At the end of an actuator's rack, this piece pushes and pulls two slotted arms that tilt a flap. Datum: the rack's axis at its end face.

- Rack end: 19.8 mm round with two flats 17 mm across, and an M10 thread in its centre. The head must not turn on it.
- Arms: parallel, 88 mm apart inside, 8 mm thick, one on each side of the axis.
- In each slot runs a bought roller, 13 mm across, on an M5 stud 13 mm long. The roller's middle stands 5 mm off its seat. From the seat, the stud's first 5.5 mm are a plain 5 mm shank; the rest is thread. Both roller axes lie on one line, parallel to the rack's flats and crossing its axis.
- Load: 700 N along the rack, either way, shared by both rollers.
- Indoors, dry.
- 3,000 a year.

The arms leave 88 mm, so the head is 86 mm long with a roller seat at each end. I mill it from 9.5 mm thick 6061-T6, which is light at the end of a long rack and needs no coating indoors.

Each roller pushes with 350 N, 48 mm from the axis: 16.8 N m at the middle. There the full-thickness strips beside the socket are 20.9 mm wide together, with a modulus of 314 mm³. That gives 53 MPa, about a fifth of the yield strength.

A socket 2 mm deep copies the rack's round and flats with 0.15 and 0.1 mm of play. The flats stop the head turning, so the M10 screw through the 10.5 mm hole only has to clamp and take the pull.

The M5 stud holes are 15 mm deep at mid-thickness, for 13 mm studs. Each is tapped, then reamed to 5 H7 over its first 6 mm, because the stud's plain shank can't enter a thread. That leaves 7 mm of thread in grip. One long side is straight; the other has a 57 mm nose between two shoulders, with 6.5 mm radii where they meet.

The model, in build123d:

```python
"""Cross head. z = 0 is its outer face and z runs toward the rack, whose end face lies at z = 7.5; x runs along the roller axes."""

from build123d import *

LEAD_IN = 0.3
THREADS = {3: (0.5, 2.5), 4: (0.7, 3.3), 5: (0.8, 4.2), 8: (1.25, 6.8), 10: (1.5, 8.5)}  # pitch, tap drill
RACK_D = 19.8
FLATS = 17
CROSS_T, CROSS_L, CROSS_BACK, CROSS_NOSE, NOSE_L = 9.5, 86, 12.5, 25.5, 57
CROSS_NECK, CROSS_R, CROSS_BEVEL, CROSS_HOLE = 8, 6.5, 3, 10.5
SOCKET_D, SOCKET_W, SOCKET_L, SOCKET_R = RACK_D + 0.15, FLATS + 0.1, 2, 1.5  # takes the rack's end and its flats
STUD_L = 13
STUD_THREAD_L = STUD_L + 2  # the first 6 of it are reamed to 5 H7 for the stud's plain shank


def section(outside, inside=None):
    """The half section of a turned piece from its (diameter, z) outlines, both in rising z."""
    inside = inside or [(0, outside[0][1]), (0, outside[-1][1])]
    with BuildSketch(Plane.XZ) as sketch:
        with BuildLine():
            Polyline([(d / 2, z) for d, z in outside + inside[::-1]], close=True)
        make_face()
    return sketch.sketch


def drill_depth(d, thread):
    return thread + 2 * THREADS[d][0]


def drilled(d, depth, mouth=None):
    """A blind hole with its drill point and chamfered mouth, down from z = 0."""
    mouth = mouth or d + 2 * LEAD_IN
    with BuildPart() as hole:
        revolve(section([(0.02, -depth - 0.18 * d), (d, -depth), (d, (d - mouth) / 2), (mouth, 0)]), Axis.Z)
    return hole.part


def tapped(d, thread):
    """A tapped hole with its deeper tap drill, down from z = 0."""
    with BuildPart() as hole:
        add(drilled(THREADS[d][1], drill_depth(d, thread), d + 2 * LEAD_IN))
        Cylinder(d / 2, thread, align=(Align.CENTER, Align.CENTER, Align.MAX))
    return hole.part


def cross_head_outline():
    end = CROSS_L / 2
    half = [(NOSE_L / 2, -CROSS_NOSE), (NOSE_L / 2, -CROSS_NECK), (end, -CROSS_NECK), (end, CROSS_BACK)]
    with BuildSketch() as outline:
        Polygon(half + [(-x, y) for x, y in half[::-1]], align=None)
        fillet([v for v in outline.vertices() if abs(v.X) < end and v.Y == -CROSS_NECK], CROSS_R)
        chamfer([v for v in outline.vertices() if abs(v.X) == end], CROSS_BEVEL)
    return outline.sketch


with BuildPart() as head:
    extrude(cross_head_outline(), CROSS_T)
    with BuildSketch(Plane.XY.offset(CROSS_T)) as socket:
        Circle(SOCKET_D / 2)
        Rectangle(2 * SOCKET_D, SOCKET_W, mode=Mode.INTERSECT)
        fillet(socket.vertices(), SOCKET_R)
    extrude(amount=-SOCKET_L, mode=Mode.SUBTRACT)
    chamfer(head.faces().sort_by(Axis.Z)[-1].inner_wires()[0].edges(), LEAD_IN)
    Hole(CROSS_HOLE / 2)
    with Locations([Plane((way * CROSS_L / 2, 0, CROSS_T / 2), z_dir=(way, 0, 0)) for way in (-1, 1)]):
        add(tapped(5, STUD_THREAD_L), mode=Mode.SUBTRACT)

result = head.part
```
